- Job: the bolted end of a 90° ultra-high vacuum elbow, at the port whose angle is known.
- Datum: the sealing face and its axis.
- Mating flange: CF100, 152 mm outside, 20 mm thick, with 16 M8 bolts on 130.3 mm. The holes straddle the elbow's plane.
- Bolts: 55 mm long, with 16 mm washers.
- Gasket: copper, 120.45 mm outside, 2.0 mm thick, used once. The standard asks for a 120.6 mm recess wall and a 20° knife edge with its tip on 115.3 mm, 0.65 mm under the face; the floor inside it is 1.2 mm under.
- Tube: 101.6 mm outside, 95.6 mm bore, with its squared end 11 mm behind the face. The joint is permanent and must trap no gas.
- Helium must reach the gasket's rim with the faces shut.
- Load: 200 kN from all the bolts; bakes at 250 °C.
- Quantity: 400 a year.

The knife edge must bite copper, stand the bake and weld to the tube, so I use 304 stainless, turned from a ring blank. Face and recess wall are cut in one chucking. The sealing flank, in a trench 2.65 mm wide, is turned last in that same chucking, with a narrow pointed tool and the lay running round the seal.

With this flange 20 mm thick, the bolt spans 40 mm of flange, 3.2 mm of washers and a 6.8 mm nut. That makes 50 mm, and the 55 mm bolt reaches.

From the back, a 101.8 mm socket goes in 9 mm, which puts its floor 11 mm under the face. The floor squares the tube. The weld goes on the vacuum side only, so the 0.2 mm of play vents to air.

Two slots, 1.5 mm wide and deep, pass midway between bolt holes. The seated gasket reaches 1.0 mm down, so 0.5 mm stays open for helium. They stop at 120 mm diameter, where the flank has already dropped to 1.5 mm, and so don't notch it.

The part in build123d (millimetres):

```python
"""Fixed flange."""

from math import radians, tan
from build123d import *

TUBE_D = 101.6
WALL = 3
FLANGE_D = 152
FLANGE_T = 20
BOLTS = 16
BOLT_CIRCLE = 130.3
BOLT_HOLE = 8.4  # for M8
RECESS_D = 120.6  # centres the copper gasket
FLOOR_DEPTH = 1.2
KNIFE_D = 115.3
KNIFE_DEPTH = 0.65
KNIFE_ANGLE = 20  # outer flank to the face, inner flank to the axis
SETBACK = 11  # face to the tube's end
SOCKET_D = 101.8  # takes the tube's trued end
GROOVE_AT = 10  # face to the middle of the rim groove
GROOVE_W = 0.9
GROOVE_DEPTH = 0.5
SLOT_W = 1.5  # two leak-test slots lead helium to the gasket
SLOT_DEPTH = 1.5  # opens under the seated gasket
SLOT_END_D = 120  # the cutter stops short of the sealing flank
CHAMFER = 0.5
EDGE_BREAK = 0.3
BORE_D = TUBE_D - 2 * WALL
FIRST_BOLT = 180 / BOLTS  # the holes straddle the slots and the plane of the bend
KNIFE_SLOPE = tan(radians(KNIFE_ANGLE))
FLOOR_D = KNIFE_D - 2 * (FLOOR_DEPTH - KNIFE_DEPTH) * KNIFE_SLOPE


def flank_depth(d):
    """Depth of the knife edge's outer flank under the face, at diameter d."""
    return KNIFE_DEPTH + (d - KNIFE_D) / 2 * KNIFE_SLOPE


def gasket_recess():
    """The room over the knife edge, under a face at z = 0."""
    with BuildPart() as recess:
        with BuildSketch(Plane.XZ):
            Polygon((0, 0), (0, -FLOOR_DEPTH), (FLOOR_D / 2, -FLOOR_DEPTH), (KNIFE_D / 2, -KNIFE_DEPTH),
                    (RECESS_D / 2, -flank_depth(RECESS_D)), (RECESS_D / 2, 0), align=None)
        revolve(axis=Axis.Z)
    return recess.part


def flange_disc(thickness):
    """The disc with its rim, rim groove, bolt holes and slots. The face is at z = 0."""
    with BuildPart() as disc:
        with BuildSketch():
            Circle(FLANGE_D / 2)
        extrude(amount=-thickness)
        chamfer(disc.edges().filter_by(GeomType.CIRCLE), CHAMFER)
        with BuildSketch(Plane.XZ):
            with Locations((FLANGE_D / 2, -GROOVE_AT)):
                Rectangle(2 * GROOVE_DEPTH, GROOVE_W)
        revolve(axis=Axis.Z, mode=Mode.SUBTRACT)
        with PolarLocations(BOLT_CIRCLE / 2, BOLTS, FIRST_BOLT):
            Hole(BOLT_HOLE / 2)
        chamfer(disc.edges(Select.LAST).filter_by(GeomType.CIRCLE), EDGE_BREAK)
        with BuildSketch():
            with PolarLocations(FLANGE_D / 2, 2):
                SlotOverall(FLANGE_D - SLOT_END_D, SLOT_W)
        extrude(amount=-SLOT_DEPTH, mode=Mode.SUBTRACT)
    return disc.part


with BuildPart() as flange:
    add(flange_disc(FLANGE_T))
    add(gasket_recess(), mode=Mode.SUBTRACT)
    with Locations(Plane.YX.offset(FLANGE_T)):
        CounterBoreHole(BORE_D / 2, SOCKET_D / 2, FLANGE_T - SETBACK)

result = flange.part
```
